Inside a pool cleaner's body, this holder carries the soft pulsing valve and comes out by hand. Heights run up from its lower face. The body's bore is 70.2 mm at 12 mm, where a 64.5 × 3 mm O-ring seals; a ledge at 16.5 mm stops it; above, the bore narrows from 67 to 60 mm. Two side windows, 7 mm square, lie at −7.5 mm, where the bore is 72.3 mm, with a pointed guide rib above each from 17 mm that widens from 2 to 4.8 mm; the two ribs' crests are 60.6 mm apart at 21 mm and 57.9 mm at 172 mm. The valve's ribbed neck, 39.8 mm when free, needs 18 mm of seat; its waist is 42.2 mm wide, and its 37.2 mm tube enters from below. A 51.8 mm cap seats at 158 mm; its four 0.7 mm barbs, 4.5 mm either side of centre, catch 9 mm higher. Peak suction pushes up with 270 N. Yearly need: 60,000.

The 270 N goes straight into the ledge: the land above the seal's groove meets it over 171 mm², at 1.6 MPa. The clips therefore only locate. Each is a leaf 2.5 mm thick whose barb, 18 mm from the root, bends in by 0.95 mm; as a flat beam that strains it 1.1%, which ABS takes. The leaves run on 54 mm below the lower face and end in hooks, so fingers can pinch and pull them. The barbs have 0.4 mm of play once latched.

The throat is 38 mm, tight on the valve's neck but open to its tube. From 38 mm up the chamber is at least 47.4 mm, clear of the waist by 2.6 mm a side. Outside, keyways flare until they meet, so the guide ribs turn the holder into line from most angles. Where the flares meet, a quarter turn off, they run almost level, and the ribs' points, which slope in by 2.7 mm over 4 mm, wedge on their edges with 1.8 times the push: within about 20° of there, at a friction of 0.3, the ribs rest on them and a hand must start the turn.

It is injection moulded. Two halves form groove, keyways and barbs; one core forms the chamber and another the inlet.

CAD program (CadQuery, mm):

```python
"""Cartridge. Z runs up from its lower face; names in _AT count from a point on the body's axis 32 mm below that face."""

import math
import cadquery as cq

DRAFT = 1
SHOULDER_AT = 48.5  # the cartridge's seal stops here, close behind its clips
WINDOW, WINDOW_AT = 7, 24.5
CARTRIDGE_AT, CARTRIDGE_L = 32, 172
THROAT_D, THROAT_L, NOSE_D = 38, 18, 46
LAND_D, LAND_T, SEAL_Z = 69.4, 2.5, SHOULDER_AT - CARTRIDGE_AT
GROOVE_D, GROOVE_W = 64.9, 4
GROOVE_Z = SEAL_Z - LAND_T - GROOVE_W / 2
CLIP_T, CLIP_W, CLIP_L, BARB_X, BARB_W = 2.5, 14, 54, 37.1, 4.6  # the clips reach out of the mouth: pinch them, and draw the cartridge by their hooks
CLIP_R, CLIP_HOOK, CLIP_FLARE = 31.7, 5, 0.6
KEYWAY_W, KEYWAY_Z, KEYWAY_FLARE, KEYWAY_T = 2.3, 44, 35, 2.4  # each flares half way round, and turns the clips to their windows before the seal grips
KEYWAY_CREST = [(33.1, SEAL_Z - 1), (31.8, 95)]  # radius, z
CAP_L, CAP_D, CAP_CATCH = 14, 51.8, 9
CAP_BARB_Y = 4.5
CLIP_PLAY, CAP_PLAY = 0.4, 0.3  # behind the catches, once they have latched


def turned(points):
    """A closed section of (radius, z) points, revolved about Z."""
    return cq.Workplane("XZ").polyline(points).close().revolve(360, (0, 0, 0), (0, 1, 0))


def cartridge_bore():
    seat, cap = CARTRIDGE_L - CAP_L, CAP_D / 2
    return [(THROAT_D / 2 + 0.6, 0), (THROAT_D / 2, 1), (THROAT_D / 2 + 0.2, THROAT_L), (23.7, 38), (cap - 1.1, seat), (cap + 0.05, seat), (cap + 0.2, CARTRIDGE_L - 0.8), (cap + 0.8, CARTRIDGE_L)]


def cartridge_pocket():
    """The hollow under the seal, from the nose round to the clips' tips."""
    groove, back, foot = GROOVE_D / 2, CLIP_R, SEAL_Z - GROOVE_W - 2 * LAND_T
    return [(NOSE_D / 2, 0), (NOSE_D / 2 + 0.3, SEAL_Z - LAND_T), (groove - 2.3, SEAL_Z - LAND_T), (groove - 2.1, foot), (back, foot), (back + CLIP_FLARE, -CLIP_L)]


def cartridge_clip():
    """A spring leaf with a barb for the body's window, and a finger hook at its end."""
    (back, foot), (tip, end) = cartridge_pocket()[-2:]
    catch, face = WINDOW_AT - WINDOW / 2 - CARTRIDGE_AT + CLIP_PLAY, tip + CLIP_T
    leaf = [(back, foot + 1), (tip, end), (face + CLIP_HOOK, end), (face + CLIP_HOOK, end + CLIP_T), (face, end + CLIP_T + 0.2), (back + CLIP_T, foot + 1)]
    section = (
        cq.Sketch()
        .polygon([*leaf, leaf[0]])
        .vertices(">X")
        .fillet(0.8)
        .reset()
        .vertices(cq.selectors.NearestToPointSelector((*leaf[4], 0)))
        .fillet(1)
        .reset()
    )
    barb = (
        cq.Workplane("XZ", origin=(0, BARB_W / 2, 0))
        .polyline([(back + 1, catch), (BARB_X, catch), (BARB_X, catch + 1.5), (back + 1, catch + WINDOW + 2)])
        .close()
        .extrude(BARB_W)
    )
    return (
        cq.Workplane("XZ")
        .placeSketch(section)
        .revolve(360, (0, 0, 0), (0, 1, 0))
        .intersect(cq.Workplane(origin=(face, 0, 0)).box(face, CLIP_W, 3 * CLIP_L))
        .union(barb)
    )


def cartridge_keyways():
    """Two ribs that leave a keyway on each side, and flare from it until they meet at the +Y and -Y sides."""
    (wide, low), (narrow, high) = KEYWAY_CREST
    gap, flare = KEYWAY_W / 2, math.radians(KEYWAY_FLARE)
    knee, rise = KEYWAY_Z - KEYWAY_T * math.tan(flare / 2), (wide - gap) / math.tan(flare)
    rib = [(gap, low), (gap + KEYWAY_T, low), (gap + KEYWAY_T, knee), (wide + KEYWAY_T, knee + rise), (wide, KEYWAY_Z + rise), (gap, KEYWAY_Z)]
    return (
        cq.Workplane("YZ")
        .polyline(rib)
        .close()
        .extrude(wide + 1, taper=DRAFT * 0.6)
        .mirror("YZ", union=True)
        .mirror("XZ", union=True)
        .intersect(turned([(0, low), (wide, low), (narrow, high), (0, high)]))
    )


land, groove, top = LAND_D / 2, GROOVE_D / 2, CAP_D / 2 + 2.4
low, high = GROOVE_Z - GROOVE_W / 2, GROOVE_Z + GROOVE_W / 2
*pocket, (_, foot), _ = cartridge_pocket()
seal = [(land, foot + 0.1), (land, low - 0.1), (groove, low), (groove, high), (land, high + 0.1), (land, SEAL_Z - 0.3), (land - 0.3, SEAL_Z), (land - 1.5, SEAL_Z), (NOSE_D / 2 - 1, SEAL_Z + 0.7)]
clip = cartridge_clip()
cap_windows = (
    cq.Workplane(origin=(0, 0, CARTRIDGE_L - CAP_L + CAP_CATCH + CAP_PLAY - 2.5))
    .pushPoints([(0, CAP_BARB_Y), (0, -CAP_BARB_Y)])
    .box(LAND_D, 5, 5)
)
cartridge = (
    turned([(0, 0), *pocket, *seal, (26.2, 37), (top, CARTRIDGE_L - 1), (top - 0.5, CARTRIDGE_L), (0, CARTRIDGE_L)])
    .union(cartridge_keyways())
    .cut(turned([(0, 0), *cartridge_bore(), (0, CARTRIDGE_L)]))
    .union(clip)
    .union(clip.rotate((0, 0, 0), (0, 0, 1), 180))
    .cut(cap_windows)
)

result = cartridge
```
